An operating panel sits in a cut-out of a powder-coated cabinet door, and the joint between them has to keep out dust and splashing water (IP54, indoors). Design the seal.

Everything is centred on the cut-out, which is 222 x 162 mm with 2 mm corner radii. The panel's plastic frame is 250 x 182 mm outside, with 4 mm corners. It touches the seal only with its rim, which is 2.5 mm wide and runs right at the frame's outer edge. Four clamps near the corners draw the frame in until the rim stands 2 mm off the door. The clamps are far apart, so the seal must follow some unevenness at low force. It must not show beyond the frame or reach into the cut-out. 1,000 a year.

With clamps only near the corners, a hard seal would hold the frame off between them. Soft foam closes with little force, so I use a flat frame of closed-cell foam, 3 mm thick. Open-cell foam squeezed this little would let water soak through. Drawn down to the 2 mm gap it is squeezed by a third.

The outline is 248 x 180 mm, 1 mm inside the frame's edge all round, so that the foam stays hidden. The opening is 236 x 168 mm. That leaves a web of 6 mm: the rim presses on its outer 1.5 mm, and the remaining 4.5 mm keeps the strip wide enough to handle and lay flat. The inner edge stays 7 mm clear of the cut-out at the sides and 3 mm at top and bottom.

The 1 mm is there for the errors of cutting and laying. A die cuts soft foam of this length to about ±0.5 mm at best, or 0.25 mm a side, and laying it by hand can add another 0.5 mm, so an edge may lie 0.75 mm from its place. With an outline only 0.2 mm inside the frame's edge, the foam could show by about half a millimetre. The price is a narrower seal: the rim presses on a strip 1.5 mm wide, or 0.75 mm where the same errors draw the edge inward. Whether that little keeps splashes out is still open: the splash test must be run with the foam laid that far in.

It is cut in one piece on a steel-rule die, so there is no joint in the ring to leak.

The part in CadQuery (millimetres):

```python
"""Bezel gasket."""

import cadquery as cq

FOAM = 3
BEZEL = (250, 182, 4)


def grown(size, by):
    """The same outline, larger all round."""
    width, height, radius = size
    return width + 2 * by, height + 2 * by, max(radius + by, 0.5)


def pad(size, thickness):
    """Extrudes a rectangle (w, h, r) with rounded corners."""
    width, height, radius = size
    return cq.Workplane("XY").rect(width, height).extrude(thickness).edges("|Z").fillet(radius)


# The outline lies 1 mm inside the bezel's edge: cutting and laying can shift it by 0.75
gasket = pad(grown(BEZEL, -1), FOAM).cut(pad(grown(BEZEL, -7), FOAM))

result = gasket
```
